We need the hub on which a glass-holding frame rotates: 200 a year, for work in rain and dust.

All distances run forward from the rear face of the frame's centre plate. That plate is 12 mm thick and has an 86.2 mm hole and six M12 threads on a 140 mm circle, the first 15° above the horizontal on the left, looking forward. Two 32008 taper roller bearings (40 x 68 x 19) sit on a fixed spindle, with inner rings at 15 to 34 and 46 to 65 mm. A 50 x 68 x 8 shaft seal lies at 3 to 11 mm. A lock nut and its shield press on the front ring from 65 mm. A fixed disc stands 4 mm behind the datum. A screw with an M6 thread, 56 mm above the axis, drives a rotary union's arm.

The pane's 4.9 kN acts 118 mm from the datum.

The hub joins the frame to the bearings, and the overhung pane tries to tip it. I turn it from S355 and bore it from both ends, because the two bearing seats face outward from a rib between them.

The rib runs from 34 to 46 mm with a 61 mm bore. Both outer rings back onto it, which spreads the bearings' load centres as far as this short hub allows. The seats are 67.96 mm for a press fit, in a body of 86 mm, so the wall is 9 mm. The rear seat runs on to take the seal.

The body's rear end fits the plate's hole and centres the hub. A flange 168 mm across and 13 mm thick lies on the plate's front, with six 13.5 mm holes. The pane's moment at that face is 4.9 kN × 106 mm = 520 Nm, at most 2.5 kN on one M12 screw.

The hub runs from 1 to 63 mm: 5 mm clear of the fixed disc, and 2 mm short of the front ring's face, so the nut cannot rub. The flange is tapped M6 for the union's screw.

The part in FreeCAD (millimetres):

```python
"""Rotation hub. z runs forward along the axis, x to the left and y up; the centre plate's rear face is at z = 341."""

import math
import FreeCAD as App
import Part
from FreeCAD import Vector


def polar(radius, degrees, centre=(0, 0)):
    return centre[0] + radius * math.cos(math.radians(degrees)), centre[1] + radius * math.sin(math.radians(degrees))


def tan(degrees):
    return math.tan(math.radians(degrees))


def taper_bearing(bore, outside, width, cup, cone, corner, rollers, roller):
    """A taper roller bearing's sizes, followed by its rollers' lean, the cones' apex and the rollers' distance from it."""
    pitch_r = (bore + outside) / 4
    lean = RACE_ANGLE / (1 + roller / (2 * pitch_r))
    return bore, outside, width, cup, cone, corner, rollers, roller, lean, width - 0.53 * cone - pitch_r / tan(lean), pitch_r / math.sin(math.radians(lean))


CUP_GRIP = 0.04
RACE_ANGLE = 14
LEAD = 1
CLEAR = {3: 3.4, 4: 4.5, 5: 5.5, 6: 6.6, 8: 9, 10: 11, 12: 13.5, 16: 17.5}
DISC_X = 322
DISC_T = 15
DISC_GAP = 4
CENTRE_X = DISC_X + DISC_T + DISC_GAP
CENTRE_T = 12
FRAME_X = CENTRE_X + CENTRE_T
TURN_BEARING = taper_bearing(40, 68, 19, 14.5, 19, 1, 22, 6.6)
TURN_REAR = 356
TURN_FRONT = 406
DOG_R = 56
TURN_HUB_D, TURN_FLANGE, TURN_PCD, TURN_HUB_END = 86, (168, 13), 140, 404
TURN_SCREWS = [polar(TURN_PCD / 2, 15 + 60 * k) for k in range(6)]


def bearing_bore(seat, shoulder, start, end, low, high, grip=CUP_GRIP):
    """The inner half section from end back to start: two seats, and a shoulder between low and high."""
    r = (seat - grip) / 2
    return [(r + LEAD, end), (r, end - LEAD), (r, high), (shoulder / 2, high), (shoulder / 2, low), (r, low), (r, start + LEAD), (r + LEAD, start)]


r, flange, start, width = TURN_HUB_D / 2, TURN_FLANGE[0] / 2, CENTRE_X + 1, TURN_BEARING[2]
face = FRAME_X + TURN_FLANGE[1]
section = [(r - LEAD, start), (r, start + LEAD), (r, FRAME_X), (flange, FRAME_X), (flange, face - LEAD), (flange - LEAD, face), (r, face), (r, TURN_HUB_END - LEAD), (r - LEAD, TURN_HUB_END),
           *bearing_bore(TURN_BEARING[1], 61, start, TURN_HUB_END, TURN_REAR + width, TURN_FRONT - width)]
profile = Part.makePolygon([Vector(x, 0, z) for x, z in section + section[:1]])
hub = Part.Face(profile).revolve(Vector(0, 0, 0), Vector(0, 0, 1), 360)

holes = [Part.makeCylinder(CLEAR[12] / 2, TURN_FLANGE[1] + 2, Vector(x, y, FRAME_X - 1)) for x, y in TURN_SCREWS]
holes.append(Part.makeCylinder(6 / 2, TURN_FLANGE[1] + 2, Vector(0, DOG_R, FRAME_X - 1)))  # for the screw that turns the rotary union

result = hub.cut(holes)
Part.show(result)
```
